Two hinged fingers of a small robot gripper must open and close as mirror images, and gears on their hinges tie them together. The hinges are 5 mm pins 24 mm apart, each with a lined bush 7 mm outside and 8 mm long; a third pin, 24 mm behind the right one, carries an idler that passes on the drive. Each printed plastic finger has a 6.8 mm cheek against its gear and may have to carry the whole 3.2 N·m alone, while the highest tangential force on a tooth is 320 N. The parts are greased but live in damp air, and with the idler made alike, 900 are needed a year.

The equal hinge distances ask for one gear used three times: module 1, 24 teeth, 8 mm wide. At 320 N the tooth root sees about 320 / (8 x 0.34) = 118 MPa, which 7075-T6 bears easily at little weight. Hobbed teeth are hard anodised against wear.

The plastic finger is the weak partner. Three 3 mm dowels at 6.5 mm radius share the torque: 3.2 / (3 x 0.0065) = 164 N each, about 9 MPa on the cheek. An M3 thread takes a screw that only keeps the finger on. The dowel holes are held to 0.03 mm in position, so that all three go in.

The hole pattern is turned by 3.75°, a quarter of a tooth pitch. Two identical gears facing each other then mesh tooth to gap, with their fingers symmetrical.

CAD program (CadQuery, mm):

```python
"""Finger gear."""

import math
import cadquery as cq

BREAK = 0.3
PRESS = 0.02
DOWEL_D = 3
MODULE = 1
FINGER_TEETH = 24
GEAR_W = 8
BACKLASH = 0.1
GEAR_BORE = 7
GEAR_TURN = 90 / FINGER_TEETH  # a quarter of a tooth, so that one gear serves either finger
FINGER_DOWELS = (60, 180, 300)
FINGER_DOWEL_R = 6.5
FINGER_SCREW = 7
SCREW_D = 3


def polar(r, angle):
    return (r * math.cos(math.radians(angle)), r * math.sin(math.radians(angle)))


def spaced(count, start=0):
    return [start + 360 * k / count for k in range(count)]


def gear_outline(teeth, shift=0):
    """Involute, 20 degrees, with a tooth on +x."""
    pitch = MODULE * teeth / 2
    base, tip, root = pitch * math.cos(math.radians(20)), pitch + (1 + shift) * MODULE, pitch - (1.25 - shift) * MODULE
    unroll = lambda r: math.degrees(math.tan(math.acos(base / r)) - math.acos(base / r))
    half = lambda r: 90 / teeth + math.degrees((shift * MODULE * math.tan(math.radians(20)) - BACKLASH / 2) / pitch) + unroll(pitch) - unroll(r)
    outline = cq.Workplane("XY").moveTo(*polar(root, -half(base)))
    for a in spaced(teeth):
        outline = (
            outline.lineTo(*polar(base, a - half(base)))
            .threePointArc(polar(pitch, a - half(pitch)), polar(tip, a - half(tip)))
            .threePointArc(polar(tip, a), polar(tip, a + half(tip)))
            .threePointArc(polar(pitch, a + half(pitch)), polar(base, a + half(base)))
            .lineTo(*polar(root, a + half(base)))
            .lineTo(*polar(root, a + 360 / teeth - half(base)))
        )
    return outline.close()


def finger_gear_holes():
    """Three dowels carry the finger's torque, with 9 MPa on its plastic at the peak; the screw only keeps it on. A third gear is the idler."""
    screw = cq.Workplane("XY").pushPoints([polar(FINGER_SCREW, -GEAR_TURN)]).circle(SCREW_D / 2).extrude(GEAR_W)
    dowels = (
        cq.Workplane("XY")
        .pushPoints([polar(FINGER_DOWEL_R, a - GEAR_TURN) for a in FINGER_DOWELS])
        .circle((DOWEL_D - PRESS) / 2)
        .extrude(GEAR_W)
    )
    return screw, dowels


gear = (
    gear_outline(FINGER_TEETH)
    .extrude(GEAR_W)
    .cut(cq.Workplane("XY").circle(GEAR_BORE / 2).extrude(GEAR_W))
    .edges(cq.selectors.NearestToPointSelector((0, 0, GEAR_W)))
    .chamfer(BREAK)
)
for holes in finger_gear_holes():
    gear = gear.cut(holes)

result = gear
```
